An instrument's lifting hood needs one clear window that wraps from its front over its top, so that the operator can watch the work inside. Measured from the hood's front face (x = 0) and the bench (z = 0), the hood's outline rises at x = 0, turns through a 290 mm radius and runs back at z = 540. Two side frames, 856 mm apart between inner faces, have grooves 5 mm wide and 4 mm deep that follow this outline, with their outer wall 2.5 mm inside it. Cross rails hold the ends: the front rebate has its floor at z = 131 and is open from x = 3 to 10, and the top one has its floor at x = 472 and is open from z = 530 to 537. Adhesive tape holds the window's ends to the rails' outer lips, and two aluminium trim strips of 0.15 kg each to its outer face. Besides these strips, the window carries only its own weight and a wiping hand, in humid air at 15 to 35 °C; 40 are needed a year.

The window has to be clear, bend only one way and be free to grow in its grooves. I choose 4 mm acrylic. It leaves 0.5 mm on each face in the 5 mm groove, and resists scratches from wiping better than polycarbonate.

Cast acrylic shrinks by up to 2% when it is first heated for forming. On a blank cut to size that is 862 × 0.02 = 17 mm, and the pane would drop out of its grooves. So the sheet is first heated flat and cooled, then laser cut and draped hot over a form. Cast sheet sold as 4 mm can measure 4.8 mm, and the shrinking thickens it by up to 4%, to 4.8 × 1.04 = 5.0 mm, which would jam in the 5 mm groove. So each sheet is gauged before it is heated, and none over 4.1 mm is used: that ends at 4.3 mm at most, and enters the groove. A single curve needs no stretching, so the thickness stays even, and a plain form is enough for 40 a year. The outer radius is 287 mm, which puts the outer face 3 mm inside the hood's outline, against the rails' lips.

The pane is 862 mm wide. It enters each groove by 3 mm and stops 1 mm short of the bottom. Over 20 °C it grows by 862 × 0.00007 × 20 = 1.2 mm. Humid air on its inner face swells it by about 0.1%, or 0.9 mm more, while the aluminium rails move the frames apart by 856 × 0.000023 × 20 = 0.4 mm. That closes the gaps by 1.2 + 0.9 - 0.4 = 1.7 mm, within the 2 mm available. Its ends stop 1 mm short of the rebate floors. Along its middle line the blank is 118 + 448 + 181 = 747 mm long.

The part in CadQuery (millimetres):

```python
"""Curved pane."""

import cadquery as cq

HALF = 440
HEIGHT = 540
HOOD_R = 290
FRAME_T = 12
FRAME_Y = HALF - FRAME_T
RIM_T = 3
PANE_T = 4
GROOVE_DEPTH = 4
FRONT_RAIL_Z = 140
TOP_RAIL_X = 463
REBATE = 9


def hood_arch(inset, thickness, low, back):
    """The section of a sheet that follows the hood's front and top."""
    inner = inset + thickness
    return (
        cq.Workplane("XZ")
        .moveTo(inset, low)
        .lineTo(inset, HEIGHT - HOOD_R)
        .tangentArcPoint((HOOD_R, HEIGHT - inset), relative=False)
        .lineTo(back, HEIGHT - inset)
        .lineTo(back, HEIGHT - inner)
        .lineTo(HOOD_R, HEIGHT - inner)
        .tangentArcPoint((inner, HEIGHT - HOOD_R), relative=False)
        .lineTo(inner, low)
        .close()
    )


section = hood_arch(RIM_T, PANE_T, FRONT_RAIL_Z - REBATE + 1, TOP_RAIL_X + REBATE - 1)
pane = section.extrude(FRAME_Y + GROOVE_DEPTH - 1, both=True)

result = pane
```
